Six hundred a year of these slides carry a syringe's arm up and down on two 6 mm rods, using four 12 x 19 mm ball bushings that bear 265 N each; the syringe presses down 53 mm in front of the lead screw, with 100 N in duty and 320 N in a stall. From the screw's axis and the slide's underside, the rods stand at x ±19.5, 8 mm forward; a 15.95 mm nut enters from below, its flange held by M2.5 screws at x ±10.5, and a second nut above it needs a 3 mm key pin from behind, 24 mm up. The arm bears 16 mm forward, with M3 screws 16 and 29 mm up and 3 mm pins 5 and 22.5 mm up, a sensor flag bears 12.5 mm back, with M2.5 screws at x ±9, 15 mm up, and the room is 62 mm wide, but 32 mm from 6 mm back, reaches 22 mm forward, and ends 41 mm up, except for 16 mm bores round the rods that end 61 mm up. Both heights are taken at the top of the stroke, where the slide still needs 2 mm of overtravel.

The load tips the slide, so the distance between upper and lower bushings decides its shape. End to end in a plain block, their centres would be only 19 mm apart, and a stall would put 446 N on each. Two 15 mm towers use the bores above. Centres are then 36.9 mm apart, and the load is 320 x 53 / 36.9 / 2 = 230 N.

It is milled from 6061 and anodised, with nut bore and upper seats cut from above and lower seats from below.

- Bushing seats are 12.1 mm, for retaining compound that takes up errors of pitch while it cures on the rods.
- A groove at each mouth takes a ring, so the bushing stays in while the compound is wet. The tower wall there is still 1.15 mm.
- The 16 mm bore runs right through, guiding both nuts on one axis.
- Behind the rods the body narrows to 27 mm, clear of the narrower room.

The part in FreeCAD (millimetres):

```python
"""Carriage. The screw's axis stands at x = 0, y = 28, the underside at z = 97; forward is -y."""

import math
import FreeCAD as App
import Part
from FreeCAD import Vector

SCREW_Y, ROD_Y, ROD_X = 28, 20, (-19.5, 19.5)
NUT_LENGTH = 12
NUT_FLANGE_T = 4
NUT_SCREW_X = (-10.5, 10.5)
NUT_SPRING = dict(wire=1.7, outer=15, active_coils=2.5, free_length=16.5, fitted_length=11)  # 68 N; a 25 mL syringe draws with 57 N at most
FOLLOWER_LENGTH = 10
CARRIAGE_Z, CARRIAGE_FRONT, CARRIAGE_BACK, CARRIAGE_HALF = (97, 136), 12, 40.5, 13.5
BUSHING_D, BUSHING_LENGTH, BUSHING_BOSS_R, ROD_CLEAR_D, NUT_SEAT_D = 12, 19, 8, 8, 16
TOWER_D, TOWER_TOP = 15, 155.5  # the upper bushings stand in two towers
BUSHING_SEAT = BUSHING_D + 0.1  # the bushings are bonded on the rods, and the compound takes up errors of pitch and line
BUSHING_RING, RING_GROOVE_WIDTH, RING_LAND = (10.5, 12.7, 0.4), 0.5, 0.8  # bore, outside in its groove, thickness
BUSHING_RECESS = RING_LAND + RING_GROOVE_WIDTH
BUSHING_DEPTH = BUSHING_RECESS + BUSHING_LENGTH
NUT_Z = CARRIAGE_Z[0] - NUT_FLANGE_T
FOLLOWER_Z = NUT_Z + NUT_LENGTH + NUT_SPRING["fitted_length"]
KEY_Z = FOLLOWER_Z + FOLLOWER_LENGTH / 2
ARM_SCREW_Z = (113, 126)
ARM_PIN_Z = (102, 119.5)
FLAG_SCREWS = [(-9, 112), (9, 112)]
PITCH = {2: 0.4, 2.5: 0.45, 3: 0.5, 4: 0.7, 6: 1}
CORE = {2: 1.6, 2.5: 2.05, 3: 2.5, 4: 3.3}
LEAD_IN = 0.3
PIN_PRESS = 2.97
SMALL_THREAD = 7
UP, DOWN, FRONT, BACK = Vector(0, 0, 1), Vector(0, 0, -1), Vector(0, -1, 0), Vector(0, 1, 0)


def at(x, y, z, way=UP):
    """A place whose z points along way."""
    return App.Placement(Vector(x, y, z), App.Rotation(UP, way))


def point_length(d):
    """Of a 118 degree drill."""
    return d / 2 / math.tan(math.radians(59))


def drilled_depth(size, thread):
    return thread + 2 * PITCH[size]


def turned(profile):
    """The solid of a half section, given as (radius, z)."""
    points = [Vector(r, 0, z) for r, z in profile]
    return Part.Face(Part.makePolygon(points + points[:1])).revolve(Vector(0, 0, 0), UP, 360)


def bore(place, *steps, lead_in=LEAD_IN, pointed=False):
    """A hole down from its mouth: steps of (diameter, depth), a lead-in, and a drill's point or a flat end."""
    profile, top = [(0, 0), (steps[0][0] / 2 + lead_in, 0)], lead_in
    for d, depth in steps:
        profile += [(d / 2, -top), (d / 2, -depth)]
        top = depth
    profile.append((0, -top - pointed * point_length(d)))
    return turned(profile).transformed(place.toMatrix())


def tapped_hole(place, size, depth, through=False):
    if through:
        return bore(place, (size, depth), lead_in=0.2)
    return bore(place, (size, depth), (CORE[size], drilled_depth(size, depth)), lead_in=0.2, pointed=True)


def outline(corners, z):
    """A face at height z from square corners (x, y, radius)."""
    points = [Vector(x, y, z) for x, y, radius in corners]
    arcs = []
    for i, (x, y, radius) in enumerate(corners):
        corner = points[i]
        back = (points[i - 1] - corner).normalize() * radius
        ahead = (points[(i + 1) % len(points)] - corner).normalize() * radius
        middle = corner + (back + ahead) * (1 - math.sqrt(0.5))
        arcs.append((corner + back, middle, corner + ahead))
    edges = []
    for i, (start, middle, end) in enumerate(arcs):
        last = arcs[i - 1][2]
        if last.distanceToPoint(start) > 1e-6:  # some arcs meet without a straight between them
            edges.append(Part.LineSegment(last, start).toShape())
        edges.append(Part.Arc(start, middle, end).toShape())
    return Part.Face(Part.Wire(edges))


def both_sides(corners):
    """The corners of a right half, followed by their mirror images."""
    return corners + [(-x, *rest) for x, *rest in reversed(corners)]


CARRIAGE_PLAN = both_sides([(ROD_X[1] + BUSHING_BOSS_R, CARRIAGE_FRONT, 7.5), (ROD_X[1] + BUSHING_BOSS_R, ROD_Y + BUSHING_BOSS_R, 7.5),
                            (CARRIAGE_HALF, ROD_Y + BUSHING_BOSS_R, 6.5), (CARRIAGE_HALF, CARRIAGE_BACK, 1)])
BUSHING_MOUTHS = [at(x, ROD_Y, z, way) for z, way in ((CARRIAGE_Z[0], DOWN), (TOWER_TOP, UP)) for x in ROD_X]

bottom, top = CARRIAGE_Z
carriage = outline(CARRIAGE_PLAN, bottom).extrude(Vector(0, 0, top - bottom))
for x in ROD_X:
    carriage = carriage.fuse(Part.makeCylinder(TOWER_D / 2, TOWER_TOP - top, Vector(x, ROD_Y, top)))
carriage = carriage.removeSplitter()

holes = [bore(place, (BUSHING_SEAT, RING_LAND), (BUSHING_RING[1], BUSHING_RECESS), (BUSHING_SEAT, BUSHING_DEPTH))
         for place in BUSHING_MOUTHS]
holes += [Part.makeCylinder(ROD_CLEAR_D / 2, TOWER_TOP - bottom, Vector(x, ROD_Y, bottom)) for x in ROD_X]
holes.append(bore(at(0, SCREW_Y, top), (NUT_SEAT_D, top - bottom)))
holes.append(Part.makeCone(NUT_SEAT_D / 2 + LEAD_IN, NUT_SEAT_D / 2, LEAD_IN, Vector(0, SCREW_Y, bottom)))
holes += [tapped_hole(at(x, SCREW_Y, bottom, DOWN), 2.5, SMALL_THREAD) for x in NUT_SCREW_X]
holes += [tapped_hole(at(0, CARRIAGE_FRONT, z, FRONT), 3, SCREW_Y - CARRIAGE_FRONT, through=True) for z in ARM_SCREW_Z]
holes += [bore(at(0, CARRIAGE_FRONT, z, FRONT), (PIN_PRESS, 10)) for z in ARM_PIN_Z]
holes.append(bore(at(0, CARRIAGE_BACK, KEY_Z, BACK), (PIN_PRESS, 10)))
holes += [tapped_hole(at(x, CARRIAGE_BACK, z, BACK), 2.5, SMALL_THREAD) for x, z in FLAG_SCREWS]
for hole in holes:
    carriage = carriage.cut(hole)

result = carriage.removeSplitter()
Part.show(result)
```
